In a pipette's plunger, this part converts turns of the button into piston height. All heights are from its lower end, which pushes a plastic piston head with up to 8 N. A nut, 6 mm long with an M5 × 0.4 thread, sits at 2.5 to 8.5 mm at the 20 µL setting. It must be able to climb 7.2 mm, and solid stops must end the setting half a turn beyond each limit; an E-clip DIN 6799 3.2, 0.6 mm thick, is available for the lower one. A counter ring with a hexagonal hole, 5.62 mm across flats, spans 9.7 to 19.5 mm at rest. It must turn with the spindle while the spindle slides down 11 mm. From 25.9 mm up, a plastic stem is moulded on and brings 25 N mm of torque. It works dry at 4 to 40 °C, and 50,000 are needed a year.

Hexagon bar of 5.5 mm across flats gives the counter drive as bought, with 0.06 mm of play a side, so only the two ends are turned. Stainless 303 cuts a clean fine thread.

The hexagon runs from 15.9 to 25.9 mm. At 20 µL it overlaps the ring by 3.6 mm, and pressed down 11 mm by 5.2 mm, so the drive never lets go. Its lower shoulder is also the upper end stop: 15.9 − 8.5 = 7.4 mm, the 7.2 mm range plus half a turn. The clip's groove ends at 2.3 mm, half a turn under the nut. A relief of Ø4.4, 1.6 mm long, lets the threading tool run out.

The lower end is a shallow cone with a small flat, so it rubs the piston head near the axis. On top, a Ø3 tang, 7 mm long, is knurled for torque and necked to Ø2.4 against pull. At 25 N mm the neck would see only 9 MPa.

CAD program (FreeCAD, mm):

```python
"""Spindle."""

import math

import FreeCAD as App
import Part
from FreeCAD import Vector

SCREW_D, PITCH, TURNS = 5, 0.4, 18
OVERRUN = PITCH / 2  # the end stops lie half a turn beyond 2.0 and 20.0
HEX_AF, HEX_L, SPINDLE_H, END_D, RELIEF_L = 5.5, 10, 19.5, 4.4, 1.6
CLIP_D = 3.2
CLIP_T = 0.6
NUT_L = 6
STOP_H = 28
TANG_D = 3
TANG_L = 7
TANG_NECK_D = 2.4
TANG_NECK = (4.5, 5.7)
THREAD_FROM = STOP_H - NUT_L - OVERRUN - SPINDLE_H
SHOULDER = STOP_H + TURNS * PITCH + OVERRUN - SPINDLE_H
HEX_TOP = SHOULDER + HEX_L


def turned(*points):
    """A solid of revolution about z, from (radius, height) points."""
    corners = [Vector(r, 0, z) for r, z in points]
    half = Part.Face(Part.makePolygon(corners + corners[:1]))
    return half.revolve(Vector(0, 0, 0), Vector(0, 0, 1), 360)


SPINDLE_PROFILE = [(0.6, 0), (END_D / 2, 0.5), (END_D / 2, THREAD_FROM - CLIP_T - 0.05), (CLIP_D / 2, THREAD_FROM - CLIP_T - 0.05),
                   (CLIP_D / 2, THREAD_FROM), (END_D / 2, THREAD_FROM), (SCREW_D / 2, THREAD_FROM + (SCREW_D - END_D) / 2), (SCREW_D / 2, SHOULDER - RELIEF_L),
                   (END_D / 2, SHOULDER - RELIEF_L), (END_D / 2, SHOULDER)]
TANG_PROFILE = [(d / 2, HEX_TOP + z) for d, z in ((TANG_D, 0), (TANG_D, TANG_NECK[0]), (TANG_NECK_D, TANG_NECK[0]), (TANG_NECK_D, TANG_NECK[1]),
                                                  (TANG_D, TANG_NECK[1]), (TANG_D, TANG_L), (0, TANG_L))]

hex_r = HEX_AF / 2 / math.cos(math.radians(30))
hex_corners = [Vector(hex_r * math.cos(math.radians(60 * i)), hex_r * math.sin(math.radians(60 * i)), SHOULDER) for i in range(6)]
hexagon = Part.Face(Part.makePolygon(hex_corners + hex_corners[:1])).extrude(Vector(0, 0, HEX_L))

spindle = turned((0, 0), *SPINDLE_PROFILE, *TANG_PROFILE).fuse(hexagon).removeSplitter()

result = spindle
Part.show(result)
```
